This part keeps 81 vials upright, nine by nine at 14.2 mm pitch, and guides the box's lid. Heights are from the base's underside.

- **Vials:** bodies 10.5 to 12.4 mm, 45 to 49 mm tall, standing on the floor at 1.1 mm. At least 10 mm stays clear for fingers; lean is 10 degrees at most. Each place needs a flat for its number.
- **Base (PC):** opening 130.2 mm square at 26.1 mm, one corner bevelled 4.7 mm, narrowing 1 degree a side downward. Support ribs end at 4.1 mm. Hooks on the ±X walls at Y ±35.5 are 8 mm long and 0.75 mm proud at 12 to 12.6 mm, flanks 45 degrees below, 15 above.
- **Lid:** the same opening, narrowing upward from 26.1 mm; ribs inside it end at 34.6 mm. Four more ribs, 0.6 mm proud of its ±X walls at Y ±49.7, press the collar from 29.1 mm up and hold the lid on. Four pads, 0.3 mm proud of its ±Y walls at X ±42.6, centre it from 33.1 mm up.

Loads: 100 N down, 30 N up. Nitrogen must drain at -196 °C; the autoclave reaches 121 °C. Yearly need: 200,000.

Blue PC, injection moulded on 81 tapered cores, matches the base's shrinkage from autoclave to nitrogen.

The outside is a collar 129.7 mm square at 26.1 mm, which leaves 0.25 mm a side to the walls of base and lid. The lid's four gripping ribs overlap it by 0.35 mm and its pads by 0.05 mm, so the lid holds by friction. The collar narrows 1 degree both ways from 26.1 mm, so the mould parts at its widest line. It runs from 4.1 to 34.1 mm, 0.5 mm short of the lid's ribs that end at 34.6 mm, and a 45 mm vial stands 12 mm above it. A bevelled corner keys it.

Cells are 12.8 mm at the throat for the 12.4 mm vial and 13.2 mm at the foot, with a 0.5 mm lead-in. The webs are 25 mm deep, so a 10.5 mm vial leans 8 degrees at worst, across a corner. They end 3 mm above the floor, so liquid runs out below.

Four blind pockets, 9 mm long and 0.55 mm deep, take the hooks with 0.05 mm to spare. Short outside slides form them. A triangular tag with 3.5 mm legs in each cell carries the number.

CAD program (build123d, mm):

```python
"""Grid. Z = 0 is its foot, 4.1 mm above the base's underside, from which on_wall() and hooks() measure. The trays are the base and the lid."""

import math
from build123d import *

SIZE, INSIDE_H = 133, 50  # cryobox
WALL, FLOOR = 1.4, 1.1
TRAY_H = INSIDE_H / 2 + FLOOR  # closed, 0.2 over the cryobox's 52: a floor of 1 fills only at the press's limit
DRAFT, FINE_DRAFT = 1, 0.5
LEAD_IN = 0.5  # on both rims, the collar and every cell's mouth
BEVEL = 5.5  # keys the corner at place 1
NOTCHED = (0, 180)
HOOK_L, HOOK_LAND, HOOK_Z = 8, 0.6, 12
CATCH, CATCH_PLAY = 0.5, 0.05  # in the collar's pockets
PUSH_IN, PULL_OUT = 15, 45  # the ramps' angles
CELLS, PITCH = 9, 14.2
CELL, CELL_R = 12.8, 0.2  # cryovial hole, 12.7 to 13.8 clear
PLAY = 0.25  # a side, between the collar and either tray
COLLAR_R, COLLAR_BACK = 1, 0.2  # its inner face stands back from the outer cells
COLLAR_UP = 8  # above the base's rim
WEB_DOWN = 5  # below the collar's top
DRAIN_GAP = 3  # between the floor and the webs
TAG, TAG_T = 3.5, 1.2  # the flat for a number, in a corner of each cell
COLLAR = SIZE - 2 * (WALL + PLAY)
HOOK_AT = DRAIN_AT = 2.5 * PITCH
POCKET_L = HOOK_L + 4 * PLAY
GRID_Z = FLOOR + DRAIN_GAP
COLLAR_DOWN = TRAY_H - GRID_Z
GRID_H = COLLAR_DOWN + COLLAR_UP
THROAT = GRID_H - WEB_DOWN - LEAD_IN


def slope(angle):
    return math.tan(math.radians(angle))


def place(number):
    row, column = divmod(number - 1, CELLS)
    return (column - CELLS // 2) * PITCH, (CELLS // 2 - row) * PITCH


def facing_down(z):
    """Turned over about the diagonal through the bevel."""
    return Plane((0, 0, z), x_dir=(0, -1, 0), z_dir=(0, 0, -1))


def keyed(size, radius):
    """A square whose bevel keeps the same distance from the rim as its sides."""
    with BuildSketch() as outline:
        Rectangle(size, size)
        chamfer(outline.vertices().sort_by(lambda v: v.X - v.Y)[0], BEVEL - (SIZE - size) * (1 - math.sqrt(0.5)))
        fillet(outline.vertices(), radius)
    return outline.sketch


def on_wall(z, inward=0):
    """A point of a section through a tray's +X wall, from its inner face."""
    return SIZE / 2 - WALL - (TRAY_H - z) * slope(DRAFT) - inward, z


def bar(section, length):
    with BuildPart() as strip:
        with BuildSketch(Plane.XZ):
            Polygon(*section, align=None)
        extrude(amount=length / 2, both=True)
    return strip.part


def pairs(feature, at, walls):
    """A feature of the +X wall, twice on each of those walls."""
    with BuildPart() as pattern:
        with Locations(*[Rot(Z=wall) for wall in walls]), GridLocations(0, 2 * at, 1, 2):
            add(feature)
    return pattern.part


def hooks(length, play=0):
    """The base's hooks; with play, the pockets that take them."""
    out, low, top = PLAY + CATCH + play, HOOK_Z - play, HOOK_Z + HOOK_LAND + play
    run = out + WALL / 2
    section = [on_wall(low, out), on_wall(low - run / slope(PULL_OUT), out - run), on_wall(top + run / slope(PUSH_IN), out - run), on_wall(top, out)]
    return pairs(bar(section, length), HOOK_AT, NOTCHED)


def grid_outside():
    """Widest at the base's rim, where the mould parts; both ways it follows the trays' draft."""
    with BuildPart() as outside:
        with BuildSketch(Plane.XY.offset(COLLAR_DOWN)):
            add(keyed(COLLAR, COLLAR_R))
        extrude(amount=COLLAR_UP, taper=DRAFT)
        with BuildSketch(facing_down(COLLAR_DOWN)):
            add(keyed(COLLAR, COLLAR_R))
        extrude(amount=COLLAR_DOWN, taper=DRAFT)
    return outside.part


def opening(grown):
    """The collar's inner outline, grown from the cells' throats."""
    return keyed((CELLS - 1) * PITCH + CELL + 2 * grown, CELL_R + grown)


def cells(grown):
    with BuildSketch() as squares:
        with GridLocations(PITCH, PITCH, CELLS, CELLS):
            RectangleRounded(CELL + 2 * grown, CELL + 2 * grown, CELL_R + grown)
        add(opening(grown), mode=Mode.INTERSECT)
    return squares.sketch


def tags(back):
    """The last cell has its tag in the opposite corner."""
    leg = TAG + PITCH - CELL - back * math.sqrt(2)
    with BuildSketch() as corners:
        with Locations(*[place(n) for n in range(1, CELLS**2)], Location(place(CELLS**2), 180)), Locations((PITCH / 2, -PITCH / 2)):
            Polygon((0, 0), (0, leg), (-leg, 0), align=None)
    return corners.sketch


with BuildPart() as cores:
    with BuildSketch():
        add(cells(THROAT * slope(FINE_DRAFT)))
    extrude(amount=THROAT, taper=FINE_DRAFT)
    with BuildSketch(facing_down(THROAT)):
        add(tags(0))
    extrude(amount=TAG_T - LEAD_IN, taper=FINE_DRAFT, mode=Mode.SUBTRACT)
with BuildPart() as mouths:  # upside down, from the collar's top
    Box(SIZE, SIZE, WEB_DOWN, align=(Align.CENTER, Align.CENTER, Align.MIN))
    with BuildSketch(Plane.XY.offset(WEB_DOWN)):
        add(cells(LEAD_IN))
        add(tags(LEAD_IN), mode=Mode.SUBTRACT)
    extrude(amount=LEAD_IN, taper=45)
    with BuildSketch():
        add(opening(COLLAR_BACK))
    extrude(amount=WEB_DOWN + LEAD_IN, taper=FINE_DRAFT, mode=Mode.INTERSECT)
with BuildPart() as grid:
    add(grid_outside())
    with Locations(facing_down(GRID_H)):
        add(mouths.part, mode=Mode.SUBTRACT)
    fillet(grid.edges().group_by(Axis.Z)[-1], LEAD_IN)
    add(cores.part, mode=Mode.SUBTRACT)
    with Locations((0, 0, -GRID_Z)):
        add(hooks(POCKET_L, CATCH_PLAY), mode=Mode.SUBTRACT)

result = grid.part
```
